- Carries the torque of a motor's holding brake, 120 N m, from a sliding friction disc to the shaft. 2,000 a year.
- Datum: shaft shoulder and axis; distances run rearward.
- Shaft seat: 55.04 mm, 36.5 mm long. Key 16 mm wide and 25 long with round ends, centred at 15 mm, its top 31.5 mm from the axis. A circlip may follow the hub.
- Disc: 20 internal teeth, module 5, pressure angle 20 degrees, between 21.5 and 30.8 mm. It slides by tenths of a millimetre as the brake works.
- The disc comes on blind from the rear, already built into the brake.
- With the hub in place, the shaft is pushed through a 112 mm bore. A steel plate with an 87 mm hole starts at 31.5 mm.

The disc's teeth fix the module and count. I turn a C45 blank, broach the keyway, hob the teeth along the full length and grind the bore.

The hub is 30 mm long. That covers the whole key and most of the disc's teeth, and stops 1.5 mm short of the plate. It is 110 mm over the tips and passes the 112 mm bore with 1 mm to spare all round.

At 120 N m the key carries about 4.2 kN on the 9 mm of flank between its round ends, roughly 100 MPa, which C45 takes easily. The bore is 55 mm, a 0.04 mm shrink fit, so the key does not rattle when the torque reverses. The keyway leaves about 11 mm of metal below the tooth roots.

The rear tips have a 1.5 mm chamfer, because nobody can see the teeth meet. The front of the bore is chamfered 1 mm to lead it onto the shaft.

The part in CadQuery (millimetres):

```python
"""Brake hub."""

import math
import cadquery as cq

KEY_W = 16
HUB_BORE = 55
HUB_L = 30
HUB_KEYWAY = 4.3
HUB_CHAMFER = 1.5
SPLINE_MODULE, SPLINE_TEETH, PRESSURE_ANGLE = 5, 20, 20  # as in the disc; the angle in degrees


def polar(r, angle):
    return (r * math.cos(math.radians(angle)), r * math.sin(math.radians(angle)))


def turned(profile):
    return cq.Workplane("XZ").polyline(profile).close().revolve(360, (0, 0, 0), (0, 1, 0))


def splined_blank(length):
    """The involute teeth of the hub, one on +X."""
    pitch, angle = SPLINE_MODULE * SPLINE_TEETH / 2, math.radians(PRESSURE_ANGLE)
    base, tip, root = pitch * math.cos(angle), pitch + SPLINE_MODULE, pitch - 1.25 * SPLINE_MODULE

    def half(r):
        roll = math.acos(min(base / r, 1))
        return math.degrees(math.pi / 2 / SPLINE_TEETH + math.tan(angle) - angle - math.tan(roll) + roll)

    flank, step, foot = pitch + 0.2 * SPLINE_MODULE, 360 / SPLINE_TEETH, half(base) * base / root
    outline = cq.Workplane("XY").moveTo(*polar(root, -foot))
    for middle in (step * k for k in range(SPLINE_TEETH)):
        outline = (
            outline.lineTo(*polar(base, middle - half(base)))
            .threePointArc(polar(flank, middle - half(flank)), polar(tip, middle - half(tip)))
            .threePointArc(polar(tip, middle), polar(tip, middle + half(tip)))
            .threePointArc(polar(flank, middle + half(flank)), polar(base, middle + half(base)))
            .lineTo(*polar(root, middle + foot))
            .threePointArc(polar(root, middle + step / 2), polar(root, middle + step - foot))
        )
    return (
        outline.close()
        .extrude(length)
        .edges("|Z")
        .filter(lambda e: math.hypot(e.Center().x, e.Center().y) < root + 0.01)
        .fillet(0.38 * SPLINE_MODULE)  # the hob's rounded tip
    )


HUB_TIP_D = SPLINE_MODULE * (SPLINE_TEETH + 2)

tip_chamfer = turned([
    (HUB_TIP_D / 2 - HUB_CHAMFER, HUB_L),
    (HUB_TIP_D / 2 + 1, HUB_L),
    (HUB_TIP_D / 2 + 1, HUB_L - HUB_CHAMFER - 1),
])
bore = turned([
    (0, 0),
    (HUB_BORE / 2 + 1, 0),
    (HUB_BORE / 2, 1),
    (HUB_BORE / 2, HUB_L - 0.3),
    (HUB_BORE / 2 + 0.3, HUB_L),
    (0, HUB_L),
])
keyway = cq.Workplane("XY").box(HUB_BORE / 2 + HUB_KEYWAY, KEY_W, HUB_L, centered=(False, True, False))

result = splined_blank(HUB_L).cut(tip_chamfer).cut(bore).cut(keyway)
```
